A 23 kg battery is lowered from above into a deep bay in a cleaning robot, where nobody can see its foot. This part guides it to its place and keeps it from sliding sideways. Datum: the battery's middle, on the floor plate.

- Battery: 270 mm wide, 300 mm long, its lower edges rounded to 4 mm.
- Bay: 288 mm wide. Its rear wall is 178 mm behind the datum, with corners of 20 mm radius. A steel frame closes the front at 182 mm.
- Two M6 threads in the floor plate, on the middle line, 167 mm behind and ahead of the datum. Their screws also hold the feet of a strap, 50 mm wide, that keeps the battery down and holds it lengthwise.
- Some damp is possible.
- 300 a year.

The strap holds the battery down and lengthwise, so only the two long sides need walls. A U of 2 mm S235, laser-cut, folded and coated, gives them.

The walls are 30 mm high and stand 276 mm apart inside. That leaves the battery 3 mm on each side, and the tray 4 mm to the bay.

The top 12 mm of both walls lean out by 3 mm, which leaves 1 mm to the bay there. The bay lets the battery stray 9 mm to either side, and from 7 mm on its flat underside would come down on the square top of a straight wall. The slope takes in a battery that is 6 mm off, and the round of its lower edge covers the last 3 mm.

The inner edge of each wall's top is rounded to 1 mm. With the battery 9 mm off, a sharp edge would meet its round at a slope of only 15°, and at a friction of 0.3 it takes 17° to slide. The rounded edge meets it at 21°.

The floor runs on past the battery at both ends and lies under the strap's feet, so the same two screws hold tray and strap. At the rear it narrows to a tongue 228 mm wide, as the full width would strike the bay's rounded corners.

Two windows of 80 × 200 mm save half a kilogram. The battery rests on the strips that remain round them.

CAD program (CadQuery, mm):

```python
"""Battery tray. The origin is on the floor plate, 328 mm behind the battery's middle; +y is forward."""

from math import atan2, cos, sin, tan
import cadquery as cq

BATTERY = (270, 300, 215)
BATTERY_PLAY = 3
LEAN, LEAN_HIGH, LIP_R = 3, 12, 1  # the walls' tops lean out, with a rounded inner edge, to take in a battery that comes down off its place
BATTERY_Y, BATTERY_SCREWS = 328, (161, 495)
SHEET, HIGH = 2, 30

w, (rear, front) = BATTERY[0] / 2 + BATTERY_PLAY + 2, BATTERY_SCREWS
lean = atan2(LEAN, LEAN_HIGH)
bend = HIGH - LEAN_HIGH
inner_bend = bend + SHEET * tan(lean / 2)

# Right half of the bent sheet's section, up the outside and down the inside
right = [
    (w, 0),
    (w, bend),
    (w + LEAN, HIGH),
    (w + LEAN - SHEET * cos(lean), HIGH + SHEET * sin(lean)),
    (w - SHEET, inner_bend),
    (w - SHEET, SHEET),
]
section = right + [(-x, z) for x, z in reversed(right)]


def at_height(z):
    return lambda edge: abs(edge.Center().z - z) < 0.01


tray = (
    cq.Workplane("XZ", origin=(0, rear - 8, 0))
    .polyline(section)
    .close()
    .extrude(-(front - rear + 18))
)
tray = tray.edges("|Y and >Z").fillet(LIP_R)
tray = tray.edges("|Y").filter(at_height(inner_bend)).fillet(2 + SHEET)
tray = tray.edges("|Y").filter(at_height(bend)).fillet(2)
tray = tray.edges("|Y").filter(at_height(SHEET)).fillet(4 - SHEET)
tray = tray.edges("|Y").filter(at_height(0)).fillet(4)

# clear of the bay's corners
corners = (
    cq.Workplane("XY")
    .pushPoints([(x, rear - 3) for x in (-(w - 6), w - 6)])
    .rect(40, 30)
    .extrude(HIGH + 1)
    .edges("|Z")
    .fillet(4)
)
screws = (
    cq.Workplane("XY")
    .pushPoints([(0, y) for y in BATTERY_SCREWS])
    .circle(6.6 / 2)
    .extrude(3)
)
windows = (
    cq.Workplane("XY", origin=(0, 0, -1))
    .pushPoints([(x, BATTERY_Y) for x in (-70, 70)])
    .rect(80, 200)
    .extrude(4)
    .edges("|Z")
    .fillet(20)
)

result = tray.cut(corners).cut(screws).cut(windows)
```
